Two joints of a robot arm each turn on a reducer at one side and a ball bearing at the other. This part is the hollow shaft for the bearing, 800 a year. Take the side face of the moving link's hub as datum, outward positive. The hub is aluminium, 13 mm thick there, with a 42 mm H7 bore and six M6 threads on a 53 mm circle. The bearing, 65 × 100 × 18 mm, lies from 6 to 24 mm, and its inner ring must be free to find its place along the shaft. A cable harness twists through the middle in a plastic liner of 31 mm bore and 2.5 mm wall. Normal loads are a few hundred newtons, but a crash into the joint's end stop puts 23 kN on the bearing.

The crash load sets the section. It acts 15 mm off the hub face, so the joint there sees 23 kN × 15 mm = 345 N m. The six screws share that, with 4 × 345 / (6 × 0.053) = 4.3 kN on the worst one. The sideways load goes through a spigot, not the screws: 41.99 mm in diameter and 12 long, pressing on the aluminium at 23,000 / (42 × 12) = 46 MPa.

I turn it from C45, with spigot and bearing seat in one chucking, because any offset between them would make the bearing run out.

The seat is a plain cylinder from the hub face to 24 mm, drawn at 64.975 mm and turned to between 64.970 and 64.980 mm. It has no collar, and the inner ring can settle along it: the bearing's bore is 64.985 to 65.000 mm, which gives the ring 0.005 to 0.030 mm of play. On a seat of 65.01 mm it would sit 0.010 to 0.025 mm tight and stay where it was pressed. The bore is 36 mm for the liner.

The 6.6 mm screw holes run straight through, and the heads lie on the end face. They leave 2.7 mm of wall under the bearing seat.

The model, in FreeCAD:

```python
"""Arm journal."""

import math

import FreeCAD as App
import Part
from FreeCAD import Vector

Z = Vector(0, 0, 1)
LEAD_IN = 0.5


def polar(radius, degrees):
    return radius * math.cos(math.radians(degrees)), radius * math.sin(math.radians(degrees))


def ring(d, count, start=0):
    return [polar(d / 2, start + 360 * k / count) for k in range(count)]


def section(points):
    """Half the section of a round piece: (radius, z)."""
    return Part.Face(Part.makePolygon([Vector(r, 0, z) for r, z in points + points[:1]]))


def eased(points, size=LEAD_IN):
    """An anticlockwise half section with its outside corners chamfered."""
    out = []
    for before, here, after in zip(points[-1:] + points, points, points[1:] + points[:1]):
        a = Vector(before[0] - here[0], before[1] - here[1], 0).normalize()
        b = Vector(after[0] - here[0], after[1] - here[1], 0).normalize()
        convex = b.cross(a).z > 0.9
        out += [(here[0] + w.x * size, here[1] + w.y * size) for w in (a, b)] if convex else [here]
    return out


# The hollow journal opposite a reducer. z = 0 is the hub's side face, and z runs outward.
# It is snug in a pilot that is bored in one set-up with the reducer's, so it runs true.
bore = 65  # of the deep groove ball bearing 6013-2RS C3
level = 24  # the bearing's outer face
way = 36  # the bore of the journal
pilot = 42
circle, count, hole, grip = 53, 6, 6.6, 24  # the M6 journal screws

HUB_WALL = 13
SNUG = 0.01
RING_PLAY = 0.025  # off the bearing's nominal bore, so that its inner ring slides; the seat is held to 0.005 each way
ARM_JOURNAL = eased([
    (way / 2, 1 - HUB_WALL), ((pilot - SNUG) / 2, 1 - HUB_WALL), ((pilot - SNUG) / 2, 0),
    ((bore - RING_PLAY) / 2, 0), ((bore - RING_PLAY) / 2, level), (way / 2, level),
])

piece = section(ARM_JOURNAL).revolve(Vector(0, 0, 0), Z, 360)
holes = [Part.makeCylinder(hole / 2, grip + 0.2, Vector(x, y, level - grip)) for x, y in ring(circle, count)]

result = piece.cut(holes)
Part.show(result)
```
